- Purpose: hold and insulate four pins in the metal shell of an M12 male connector, A-coded to IEC 61076-2-101, and provide its key.
- Datum: z = 0 is the shell's outer shoulder, z positive toward the cable socket.
- Shell: throat of 7.6 mm from z = −7 to −1.7, then a bore of 8.2 mm to the mouth at 9.3. A keyway 1.3 mm wide reaches 4.4 mm from the axis, from z = −0.95 to the mouth.
- Socket side: floor at z = −0.2; key 1.3 mm wide, reaching in to 2.8 mm from the axis.
- Pins: 1 mm, on a 5 mm circle at 45° to the key, with a 0.85 mm waist at z = −4.4 to −4.0 and 1.5 mm solder tails from −7.7 to −10.
- Behind the shell: a bore of at least 9.25 mm, filled with epoxy later.
- 10 N on each pin, either way; 30 V, 1 A, up to 80 °C.
- 100,000 a year.

Pins, shell and key have to end up in one fixed relation, tight and insulated. Moulding the insert straight into the shell and round the pins does this without any fitting. Glass-filled nylon flows into the thin places and is tough enough for the key.

The plastic fills the throat and the recess in front of it, and spreads behind the shell into a second flange, 8.2 mm across and 1 mm thick. The shell's 7.6 mm throat is then gripped between two flanges, so the insert cannot be pushed or pulled out.

Nylon in each pin's waist takes the 10 N push: on 0.22 mm² that is 46 MPa. Pulled the other way, the pin's tail bears on the back flange, which encloses it by 0.3 mm. At least 0.8 mm of nylon lies between pin and shell.

The key runs to the shell's mouth. Its back fills the keyway, so a twisted socket loads metal. It has 0.6° draft and 0.5 mm rounded edges.

CAD program (build123d, mm):

```python
"""Connector insert."""

from build123d import *

COVER_DRAFT = 0.6
SHELL_L = 9.3
CUP_D = 8.2
CUP_DEPTH = 9.5
SHANK_L = 7
THROAT_D = 7.6
INSERT_FRONT, INSERT_BACK = 1.5, 1  # the insert lines the throat, with a flange at each end
PIN_D, PIN_CIRCLE, PIN_L, PIN_WAIST_D, PIN_WAIST = 1, 5, 7, 0.85, (-4.4, -4)
TAIL_D, TAIL_L, TAIL_BORE, TAIL_DEPTH, TAIL_AT = 1.5, 2.3, 0.9, 1.7, -10  # solder cups
KEY_W, KEYWAY_R = 1.3, 4.4  # a keyway backs the key
FACE_AT = SHELL_L - CUP_DEPTH  # names that end in _AT count from the shell's shoulder


def steps(start, *lands):
    """Half section of a round piece: from the height start, each land is a diameter and the height where it ends."""
    points = [(0, start)]
    for d, end in lands:
        points += [(d / 2, points[-1][1]), (d / 2, end)]
    return points + [(0, points[-1][1])]


def pin_profile(*waist):
    tip = FACE_AT + PIN_L
    return steps(TAIL_AT + TAIL_DEPTH, (TAIL_BORE, TAIL_AT), (TAIL_D, TAIL_AT + TAIL_L), *waist, (PIN_D, tip - 0.4))[:-1] + [(0.25, tip), (0, tip)]


PINS = PolarLocations(PIN_CIRCLE / 2, 4, -45).locations  # anticlockwise from outside, the key between pins 1 and 2


def make_connector_pin():
    with BuildPart() as pin:  # its waist anchors it in the insert
        with BuildSketch(Plane.XZ):
            Polygon(*pin_profile((PIN_D, PIN_WAIST[0]), (PIN_WAIST_D, PIN_WAIST[1])))
        revolve(axis=Axis.Z)
    return pin.part


def insert_block():
    with BuildPart() as insert:
        with BuildSketch(Plane.XZ):
            Polygon(*steps(-SHANK_L - INSERT_BACK, (CUP_D, -SHANK_L), (THROAT_D, FACE_AT - INSERT_FRONT), (CUP_D, FACE_AT)))
        revolve(axis=Axis.Z)
        with BuildSketch(Plane((KEYWAY_R, 0, FACE_AT - INSERT_FRONT / 2))) as key:
            Rectangle(KEYWAY_R - CUP_D / 2 + KEY_W, KEY_W, align=(Align.MAX, Align.CENTER))
            fillet(key.vertices().group_by(Axis.X)[0], 0.5)
        extrude(amount=CUP_DEPTH + INSERT_FRONT / 2, taper=COVER_DRAFT)
        with BuildSketch(Plane.XY.offset(FACE_AT - INSERT_FRONT / 2)):  # the key's back fills the keyway
            Rectangle(KEYWAY_R, KEY_W, align=(Align.MIN, Align.CENTER))
            Circle(CUP_D / 2, mode=Mode.SUBTRACT)
        extrude(amount=CUP_DEPTH + INSERT_FRONT / 2)
    return insert.part


with BuildPart() as insert:
    add(insert_block())
    with Locations(PINS):
        add(make_connector_pin(), mode=Mode.SUBTRACT)

result = insert.part
```
